This part joins axle, motors, board and body shells in a 35 g caged toy quadcopter, 100,000 a year. From the axle's middle, X runs along it, the nose points to -Y and Z is up. The steel axle is 1.8 mm thick, knurled from 7 to 11.6 mm each side, and must hold against 500 N endways. Four motors, 6 mm across and 15 mm long, stand upright at (±22, ±22) with their front faces at z = 7; they must stay put when a propeller is pulled off, and each sends two 0.6 mm leads inward. Pips under each arm must match those under its propeller's blades: one at front left and rear right, which turn clockwise from above, and two at the other corners, which turn anticlockwise. A board 18.6 mm wide, with ears 3.8 mm wide out to x = ±12.8 at y = ±5.2, fits from below, its top at z = -2.6, with 1.4 mm tapping screws at (10.9, -5.2) and (-10.9, 5.2). Its six-axis sensor lies on top, under the middle of the axle. The shells leave diagonal notches 3.4 mm wide between z = -5.2 and -2, and clamp the part between z = -5.2 and -4 with 1.4 mm screws at (±10.5, 18.3).

One PA6 injection moulding, formed round the axle, replaces a bracket and its fixings. Plastic surrounds both knurled bands, so 500 N shears it at only 500 / (π × 1.8 × 9.2) = 9.6 MPa.

Two rails and a bridge carry the axle and arch over the board, which screws up against them. Arms 3 mm wide leave 0.2 mm each side in the notches. A groove 1.4 mm wide on top of each arm takes both leads.

Each motor holder is 8 mm across and 20 mm high. The can seats on floor lips at z = -8, between three ribs on a 5.8 mm circle that grip it. Two hooks with 0.4 mm barbs stand 0.25 mm above it and stop it following a pulled propeller. Windows below the hooks let a mould pin form their undersides, so no slide is needed. Two thin tails run back to the shell screws, where the shells clamp them.

The part in FreeCAD (millimetres):

```python
"""Frame."""

import math
import FreeCAD as App
import Part
from FreeCAD import Vector

DRAFT, FINE_DRAFT = 1, 0.6
PILOT_D, CLEAR_D, BOSS_D = 1.1, 1.6, 3
AXLE_D, AXLE_L, AXLE_CHAMFER = 1.8, 112, 0.3
MOTOR_AT, MOTOR_Z = 22, 7
MOTOR_D = 6
MOTOR_L = 15
PIP_D = 1
PIP_H = 0.25
PIP_PITCH = 1.8
ARM_PIP_R = 21.7
ROTORS = {"front left": (1, -1, -1, 40), "front right": (-1, -1, 1, 139), "rear right": (-1, 1, -1, 35), "rear left": (1, 1, 1, 145)}
SEAM_Z, FRAME_Z, PLATE_Z = -2, -5.2, -4  # the shells' seam, the arms' underside, the top of the tails
ARM_R, ARM_ROOT, ARM_W = MOTOR_AT * math.sqrt(2), 12, 3
WIRE_WAY = 1.4
GROOVE_Z = -3.6
HOLDER_D, HOLDER_Z, LIP_Z, CHEEK_Z, CHEEK_FRONT = 8, -11, 4.8, 9, 1.4
HOOK_W, HOOK_BARB, HOOK_GAP, WINDOW_DRAFT = 1.8, 0.4, 0.25, 2.2
SEAT_Z, HOOK_Z = MOTOR_Z - MOTOR_L, MOTOR_Z + HOOK_GAP
FLOOR_T, FLOOR_BORE, SLIT_TOP_W = 0.9, 4, 3.2
BORE_PLAY, BORE_DRAFT, GRIP_PRESS, GRIP_W, GRIP_TURNS = 0.2, 0.8, 0.2, 0.6, (0, 150, -150)  # two ribs stand beside the slit, where the can hardly spreads the hooks
DUCT_L, DUCT_W, DUCT_WALL, DUCT_Z = 6.3, 3.3, 0.9, -10.5
GUSSET = [(-DUCT_L, -1.2), (-4.5, 2.8), (-3, 7.2), (-1.2, CHEEK_Z)]
RAIL_IN, RAIL_OUT, RAIL_TOP, RAIL_END, RAIL_KNEE, ARCH_Y = 9.6, 12.2, 2, 12.4, 8, 7.6  # two rails that arch over the board's ears
BRIDGE_Z, BRIDGE_W, BRIDGE_FOOT = -1, 5.6, 0.5  # the bridge that joins them and is moulded round the axle
BRIDGE_SLOT_L, BRIDGE_SLOT_W, COLLAR_D = 13, 3.2, 3.4  # it is open over the sensor, and has a collar under each knurl
REST_X, REST_W = 11.8, 4  # where the mould carries the axle outside the rails
TAIL_W = 1.4
BOARD_Z = -3.4
BOARD_T = 0.8
BOARD_W = 18.6
EAR_X, EAR_Y = (RAIL_IN + RAIL_OUT) / 2, 5.2
BOARD_SCREWS = [(EAR_X, -EAR_Y), (-EAR_X, EAR_Y)]  # the other two ears only bear on the rails
TAIL_SCREWS = [(10.5, 18.3), (-10.5, 18.3)]
BOARD_TOP = BOARD_Z + BOARD_T
ORIGIN, X_DIR, Z_DIR = Vector(0, 0, 0), Vector(1, 0, 0), Vector(0, 0, 1)


def tan(degrees):
    return math.tan(math.radians(degrees))


def polar(r, degrees):
    return r * math.cos(math.radians(degrees)), r * math.sin(math.radians(degrees))


def xz(u, v, w=0):
    """A point of the XZ plane, w in front of it, towards -Y."""
    return Vector(u, -w, v)


def yz(u, v, w=0):
    """A point of the YZ plane, w in front of it, towards +X."""
    return Vector(w, u, v)


def polygon(corners):
    return Part.Face(Part.makePolygon([*corners, corners[0]]))


def flat(points, plane, offset=0):
    """A face through the points of a plane."""
    area = sum(a[0] * b[1] - b[0] * a[1] for a, b in zip(points, [*points[1:], points[0]]))
    return polygon([plane(u, v, offset) for u, v in (points if area > 0 else points[::-1])])


def box_outline(x0, x1, y0, y1):
    return [(x0, y0), (x1, y0), (x1, y1), (x0, y1)]


def both_sides(half):
    return [*half, *((-x, y) for x, y in half[::-1] if x)]


def grown(points, by):
    """The polygon with each side moved outward."""
    way = math.copysign(1, sum(a[0] * b[1] - b[0] * a[1] for a, b in zip(points, [*points[1:], points[0]])))
    corners = [Vector(x, y, 0) for x, y in points]
    normals = [(b - a).normalize().cross(Vector(0, 0, way)) for a, b in zip(corners, [*corners[1:], corners[0]])]
    moved = [p + (m + n) * (by / (1 + m.dot(n))) for p, m, n in zip(corners, [normals[-1], *normals], normals)]
    return [(p.x, p.y) for p in moved]


def drafted(points, *heights, widest=None, draft=DRAFT):
    """An upright prism that has the outline at one height, the first if not given, and draws in from there."""
    widest = heights[0] if widest is None else widest
    rings = [[Vector(x, y, z) for x, y in grown(points, -abs(z - widest) * tan(draft))] for z in heights]
    sides = [[a[k - 1], a[k], b[k], b[k - 1]] for a, b in zip(rings, rings[1:]) for k in range(len(points))]
    return Part.makeSolid(Part.Shell([polygon(corners) for corners in (rings[0][::-1], *sides, rings[-1])]))


def across(points, half, plane=yz):
    """A profile drawn in the plane, run out to both sides of it."""
    return flat(points, plane, -half).extrude(plane(0, 0, 2 * half))


def turned(points, at=(0, 0), seam=180):
    """A body of revolution about an upright axis, from (radius, height) points, with its seam at that angle."""
    body = flat(points, xz).revolve(ORIGIN, Z_DIR, 360)
    return body.rotated(ORIGIN, Z_DIR, seam).translated(Vector(at[0], at[1], 0))


def post(at, d, foot, tip, draft=DRAFT, seam=180):
    """A round post or core pin, d across at its tip."""
    return turned([(0, foot), (d / 2 + abs(tip - foot) * tan(draft), foot), (d / 2, tip), (0, tip)], at, seam)


def pips(hand, first):
    """The radii at which the pips of that hand stand."""
    return [first + k * PIP_PITCH for k in range(2 if hand > 0 else 1)]


def pip():
    """It hangs under the face z = 0."""
    return turned([(0, 0.1), (PIP_D / 2 + 0.1, 0.1), (PIP_D / 2 - PIP_H, -PIP_H), (0, -PIP_H)])


def make_axle():
    """Its two knurls are drawn plain"""
    axle = Part.makeCylinder(AXLE_D / 2, AXLE_L, Vector(-AXLE_L / 2, 0, 0), X_DIR)
    return axle.makeChamfer(AXLE_CHAMFER, [e for e in axle.Edges if isinstance(e.Curve, Part.Circle)])


ARM_TURNS = [math.degrees(math.atan2(sy, sx)) for sx, sy, _, _ in ROTORS.values()]


def holder_window(top):
    """The blade that comes up through a holder: it leaves the two windows, and its tip forms the hooks."""
    half = lambda z: HOOK_W / 2 + 0.15 + (HOOK_Z - z) * tan(WINDOW_DRAFT)
    return across([(-half(HOLDER_Z), HOLDER_Z), (half(HOLDER_Z), HOLDER_Z), (half(top), top), (-half(top), top)], HOLDER_D, xz)


def lead_way(z):
    """Half the width of the way that a motor's leads take."""
    return WIRE_WAY / 2 + abs(z - PLATE_Z) * tan(FINE_DRAFT if z > PLATE_Z else WINDOW_DRAFT)


def holder_slit():
    """The slit behind the can, in which the leads rise to the arm."""
    slit = both_sides([*((lead_way(z), z) for z in (HOLDER_Z, PLATE_Z, SEAM_Z)), (SLIT_TOP_W / 2, CHEEK_Z)])
    room = drafted(box_outline(DUCT_WALL - DUCT_L, 0, -HOLDER_D, HOLDER_D), HOLDER_Z, PLATE_Z, CHEEK_Z, widest=PLATE_Z, draft=-FINE_DRAFT)
    return across(slit, DUCT_L).common(room)


def lead_groove():
    """The groove on top of an arm, in which they run on to the board."""
    groove = both_sides([*((lead_way(z), z) for z in (GROOVE_Z, SEAM_Z)), (SLIT_TOP_W / 2, CHEEK_Z)])
    return flat(groove, yz, -HOLDER_D / 2).extrude(Vector(ARM_ROOT - ARM_R, 0, 0))


def arm():
    """One arm along X, with its motor holder on the origin."""
    outer, bore, rib, seat, hook = HOLDER_D / 2, MOTOR_D / 2, (MOTOR_D - GRIP_PRESS) / 2, SEAT_Z, HOOK_Z
    wall = lambda z: outer - abs(z - PLATE_Z) * tan(FINE_DRAFT)
    one = turned([(0, HOLDER_Z), (wall(HOLDER_Z), HOLDER_Z), (outer, PLATE_Z), (wall(CHEEK_Z), CHEEK_Z), (0, CHEEK_Z)])
    one = one.fuse(drafted(box_outline(-DUCT_L, -2, -DUCT_W / 2, DUCT_W / 2), DUCT_Z, PLATE_Z, CHEEK_Z - 2, widest=PLATE_Z, draft=FINE_DRAFT))
    one = one.cut(across([(-DUCT_L - 1, GUSSET[0][1] - 1), *GUSSET, (-DUCT_L - 1, CHEEK_Z)], HOLDER_D, xz))
    one = one.cut(across([(CHEEK_FRONT + 0.4, LIP_Z), (HOLDER_D, LIP_Z), (HOLDER_D, CHEEK_Z), (CHEEK_FRONT, CHEEK_Z)], HOLDER_D, xz))
    one = one.fuse(drafted(box_outline(ARM_ROOT - ARM_R, -outer, -ARM_W / 2, ARM_W / 2), FRAME_Z, PLATE_Z, SEAM_Z, widest=PLATE_Z))
    # the bore, the floor on which the can seats, three ribs that grip it and two hooks that catch it
    one = one.cut(turned([(0, HOLDER_Z), (bore + 0.2, HOLDER_Z), (bore + 0.1, seat - FLOOR_T), (FLOOR_BORE / 2, seat - FLOOR_T), (FLOOR_BORE / 2, seat), (0, seat)]))
    one = one.cut(holder_window(PLATE_Z))
    one = one.cut(post((0, 0), 2 * bore + BORE_PLAY, CHEEK_Z, seat, BORE_DRAFT).cut(holder_window(hook)))
    one = one.cut(post((0, 0), 2 * bore, PLATE_Z - 1, hook, FINE_DRAFT).common(holder_window(hook)))
    grip = turned([(bore + 0.45, seat - 0.4), (rib, seat - 0.4), (rib, LIP_Z - 1.6), (bore + 0.45, LIP_Z - 0.4)])
    grip = grip.common(drafted(box_outline(0, HOLDER_D, -GRIP_W / 2, GRIP_W / 2), seat - FLOOR_T, LIP_Z, draft=BORE_DRAFT))
    one = one.fuse([grip.rotated(ORIGIN, Z_DIR, turn) for turn in GRIP_TURNS])
    barbs = turned([(bore + 0.5, hook), (bore - HOOK_BARB, hook), (bore - HOOK_BARB, hook + 0.3), (bore + 0.5, CHEEK_Z - 0.1)])
    one = one.fuse(barbs.common(across(box_outline(-HOLDER_D, HOLDER_D, hook - 1, CHEEK_Z), HOOK_W / 2)))
    # the leads' way: up the slit behind the can, then along the groove in the arm
    one = one.cut(holder_slit())
    one = one.cut(lead_groove())
    return one.removeSplitter()


def under_bridge():
    """The room for the board: between the rails' feet up to its top, and on up to the bridge and its collars."""
    half = [(BOARD_W / 2, BOARD_TOP), (BOARD_W / 2 - BRIDGE_FOOT, BRIDGE_Z)]
    arch = both_sides([(ARCH_Y + (BOARD_TOP - FRAME_Z) * tan(3), FRAME_Z), (ARCH_Y, BOARD_TOP)])
    vault = across(both_sides(half), BRIDGE_W, xz).common(drafted(box_outline(-20, 20, -BRIDGE_W / 2 - 0.6, BRIDGE_W / 2 + 0.6), BOARD_TOP, BRIDGE_Z, draft=3))
    collars = Part.makeCylinder(COLLAR_D / 2, 2 * RAIL_OUT, Vector(-RAIL_OUT, 0, 0), X_DIR)
    feet = across(arch, 20).common(drafted(box_outline(-RAIL_OUT - 1.5, RAIL_OUT + 1.5, -20, 20), FRAME_Z, BOARD_TOP, draft=3))
    return [feet, vault.cut(collars)]


def bridge_slot(*heights):
    """The opening in the bridge, narrowest at the axle."""
    return drafted(box_outline(-BRIDGE_SLOT_L / 2, BRIDGE_SLOT_L / 2, -BRIDGE_SLOT_W / 2, BRIDGE_SLOT_W / 2), *heights, widest=0, draft=-3)


def axle_rests(reach):
    """Two ridges of the mould, up to the middle of the axle. Each leaves a shallow recess in its rail."""
    return [drafted(box_outline(side * REST_X, side * reach, -REST_W / 2, REST_W / 2), PLATE_Z, 0, draft=3) for side in (1, -1)]


def tail(x, y):
    """A tail from the end of a rail to its screw."""
    height = PLATE_Z - FRAME_Z
    length = y - RAIL_END + 1
    strip = Part.makeBox(TAIL_W, length, height, Vector(x - TAIL_W / 2, (RAIL_END + y - length) / 2, FRAME_Z))
    boss = Part.makeCylinder(BOSS_D / 2, height, Vector(x, y, FRAME_Z))
    hole = Part.makeCylinder(CLEAR_D / 2, height + 2, Vector(x, y, FRAME_Z - 1))
    return strip.fuse(boss).cut(hole)


def frame_body():
    """The frame before the axle's room is taken out of it."""
    side_view = both_sides([(RAIL_END, FRAME_Z), (RAIL_END, SEAM_Z), (RAIL_KNEE, RAIL_TOP)])
    inside = drafted(box_outline(-RAIL_IN, RAIL_IN, -20, 20), FRAME_Z, PLATE_Z, RAIL_TOP, widest=PLATE_Z, draft=-DRAFT)
    frame = across(side_view, 20).common(drafted(box_outline(-RAIL_OUT, RAIL_OUT, -20, 20), FRAME_Z, PLATE_Z, RAIL_TOP, widest=PLATE_Z))
    all_round = lambda shape: [shape.translated(Vector(ARM_R, 0, 0)).rotated(ORIGIN, Z_DIR, 45 + k * 360 / len(ROTORS)) for k in range(len(ROTORS))]
    frame = frame.fuse(all_round(arm()))
    frame = frame.cut(all_round(lead_groove()))
    frame = frame.cut(inside)
    frame = frame.fuse(drafted(box_outline(-EAR_X, EAR_X, -BRIDGE_W / 2, BRIDGE_W / 2), BOARD_TOP, RAIL_TOP))
    frame = frame.fuse([post(at, BOSS_D, BOARD_TOP, RAIL_TOP, seam=90) for at in BOARD_SCREWS])
    frame = frame.cut([*under_bridge(), *(post(at, PILOT_D, BOARD_TOP, RAIL_TOP, 0) for at in BOARD_SCREWS)])
    frame = frame.cut([bridge_slot(BOARD_TOP, 0, RAIL_TOP), *axle_rests(RAIL_OUT + 1)])
    frame = frame.fuse([tail(x, y) for x, y in TAIL_SCREWS])  # two tails, which the shell screws clamp
    frame = frame.fuse([pip().translated(Vector(*polar(at, turn), FRAME_Z)) for turn, (_, _, hand, _) in zip(ARM_TURNS, ROTORS.values()) for at in pips(hand, ARM_PIP_R)])
    return frame


result = frame_body().cut(make_axle()).removeSplitter()
Part.show(result)
```
